- Job: hold a sliding knee bar in its channel in an exoskeleton's shin, and close the open inner side of the shell around it, next to the wearer's calf.
- Datum: lock pin axis; x toward the knee, y backward.
- Screws: M4 at x = -32, y = ±17.5, and at x = 38, y = ±14.5.
- The channel's mouth is at x = 46. The 16 mm wide bar pushes the plate off there with up to 1.6 kN.
- An M3 screw at the datum, held by this plate, runs in a groove in the bar and limits its travel.
- The shell's outer edges lie at about y = -26 and 28 at the mouth, -40 and 44 at x = -31, and -36 and 36 at x = -58. Its wall is 1.5 mm.
- Wet and dusty outdoor use; two per exoskeleton, 240 a year.

One flat plate can do both jobs, so it is laser-cut from 3.04 mm 7075-T6, tumbled and anodised. The M3 hole is drilled and tapped afterwards.

Its long edges follow the shell 4.5 mm inside the outer line. That leaves 3 mm beside the wall, and the plate fills the opening over 104 mm of length. At the mouth a strip 21 mm wide stays whole between the screws. There 0.8 kN × 10.5 mm = 8.4 N m acts on 32 mm³, or about 260 MPa against 503 MPa at yield.

Away from that strip the plate mostly just covers, so it has five windows: two on the centreline, one on each side of these, and one of 14 × 50 mm across the far end. Bands of metal remain round all four screws and the tapped hole. Window corners have a 4.2 mm radius.

The part in build123d (millimetres):

```python
"""Shin cover. It fills the top of the shell; x toward the knee, y backward."""

from bisect import bisect
from build123d import *

LEFT, RIGHT = SIDES = (-1, 1)
CLEAR = {3: 3.4, 4: 4.5, 5: 5.5, 6: 6.6}
SHELL_WALL = 1.5
CELL_R = 4.2
SHIN_SHELL = [(83, -16, -12, 12, 16, -13, -7, -3), (93, -21, -17, 17, 21, -13, -5, 11), (104, -26, -22, 22, 27, -13, -2, 20), (130, -31, -27, 31, 39, -13, -1, 22), (160, -38, -33, 36, 45, -13, 0, 23),
              (183, -40, -35, 35, 44, -13, 0, 24), (211, -36, -32, 29, 36, -12, 1, 25), (256, -30, -27, 22, 28, -7, 4, 25), (304, -25, -22, 19, 23, -1, 7, 24), (355, -22, -19, 17, 20, 0, 9, 24),
              (380, -21, -18, 16, 19, 0, 9, 24), (403, -20, -17, 15, 18, 0, 9, 24)]
LOCK_AT = 152
STOP_SCREW = 3
CARRIER_TO = 46
SHELL_EAR = (-32, 17.5, 5, 3)
MOUTH_EAR = (38, 14.5, 4.5, 11)
COVER_T, SHIN_COVER_TO = 3.04, 210
COVER_WINDOWS, SHIN_COVER_WINDOWS = [(-20, 0, 26, 11), (16, 0, 18, 11)], [(-7, -20, 34, 15), (-3, 20, 42, 15), (-47, 0, 14, 50)]  # x, y, length, width
SHELL_EARS, MOUTH_EARS = [[(x, side * y) for side in SIDES] for x, y, *_ in (SHELL_EAR, MOUTH_EAR)]
EARS = SHELL_EARS + MOUTH_EARS


def between(rows, x):
    """The row at x, on curves through the given rows that never overshoot them; straight on beyond the ends."""
    k = min(max(bisect([r[0] for r in rows], x) - 1, 0), len(rows) - 2)
    rate = lambda i: [(v - u) / (rows[i + 1][0] - rows[i][0]) for u, v in zip(rows[i], rows[i + 1])]
    slope = lambda i: [2 * p * q / (p + q) if p * q > 0 else 0 for p, q in zip(rate(max(i - 1, 0)), rate(min(i, len(rows) - 2)))]
    h = rows[k + 1][0] - rows[k][0]
    t = (x - rows[k][0]) / h
    if not 0 <= t <= 1:
        return tuple(u + r * t * h for u, r in zip(rows[k], rate(k)))
    return tuple((1 + 2 * t) * (1 - t) ** 2 * a + t * (1 - t) ** 2 * h * p + t * t * (3 - 2 * t) * b + t * t * (t - 1) * h * q
                 for a, b, p, q in zip(rows[k], rows[k + 1], slope(k), slope(k + 1)))


def steps(start, end, count):
    return [start + (end - start) * k / count for k in range(count + 1)]


def rounded(corners):
    """A polygon of (x, y) or (x, y, radius) corners."""
    with BuildSketch() as flat:
        with BuildLine():
            Polyline(*[c[:2] for c in corners], close=True)
        make_face()
        for x, y, *radius in corners:
            if radius:
                fillet(flat.vertices().sort_by_distance((x, y, 0))[0], radius[0])
    return flat.sketch if flat.face().normal_at().Z > 0 else Sketch([-flat.face()])


def carrier_cover(outline, windows):
    with BuildPart() as cover:
        with BuildSketch():
            add(outline)
            with Locations(*EARS):
                Circle(CLEAR[4] / 2, mode=Mode.SUBTRACT)
            Circle(STOP_SCREW / 2, mode=Mode.SUBTRACT)  # tapped
            for x, y, length, width in windows:
                with Locations((x, y)):
                    RectangleRounded(length, width, CELL_R, mode=Mode.SUBTRACT)
        extrude(amount=COVER_T / 2, both=True)
    return cover.part


stations = steps(LOCK_AT - CARRIER_TO, SHIN_COVER_TO, 5)
edge = lambda k, way: [(LOCK_AT - x, between(SHIN_SHELL, x)[k] + way * (SHELL_WALL + 3), 3 if x in (stations[0], stations[-1]) else 40) for x in stations]

result = carrier_cover(rounded(edge(1, 1) + edge(4, -1)[::-1]), COVER_WINDOWS + SHIN_COVER_WINDOWS)
```
